Three of these hold the fixed half of a resolver on the rear shield of a servo motor: loosened, they let it turn while the motor is phased, and tightened, they keep it there through years of vibration. Taking the shield's face as datum, the resolver's rim is 36.83 across and stands 1.0 proud, and its body above the rim is 33.5 across; the M3 pan-head screws, 8 long with 5.6 heads, sit on a 43 circle in threads 6.2 deep. A year's motors take 4,500.

A round clamp works in any position, so nobody has to line it up while turning the resolver, and it can be made complete on a lathe. Free-cutting stainless 303 needs no plating.

The head is 9 across and 2 thick. From the screw's centre at radius 21.5 it reaches in to 17.0, so it laps 1.4 over the rim and stays 0.25 clear of the body.

A flat washer would tip, because only one side of it has the rim beneath. A heel 6 across therefore stands 0.8 below the head. It ends 0.2 short of the shield, so the lip always meets the rim first; the clamp then tips slightly, until the heel props the far side. The heel's far edge is 3.0 from the screw's centre and the rim's edge 3.1, so the rim gets about half of the screw's force and the shield the rest. With the clamp centred on its screw, the heel also just clears the rim's edge, by 0.08.

The bore is 3.4. With 3 mm under its head, the screw has 5 mm in the thread.

CAD program (CadQuery, mm):

```python
"""Resolver clamp. Its lip bears on the resolver's rim first; the heel, 0.2 short of the shield, props its far side. z = 0 is the underside of the lip, 1.0 above the shield's face, and z points away from the shield."""

import cadquery as cq

M3_CLEAR = 3.4
CLAMP_D, CLAMP_T, CLAMP_HEEL_D, CLAMP_HEEL = 9, 2, 6, 0.8
points = [(M3_CLEAR, -CLAMP_HEEL), (CLAMP_HEEL_D, -CLAMP_HEEL), (CLAMP_HEEL_D, 0), (CLAMP_D, 0), (CLAMP_D, CLAMP_T), (M3_CLEAR, CLAMP_T)]

result = (
    cq.Workplane("XZ")
    .polyline([(d / 2, z) for d, z in points])
    .close()
    .revolve(360, (0, 0, 0), (0, 1, 0))
)
```
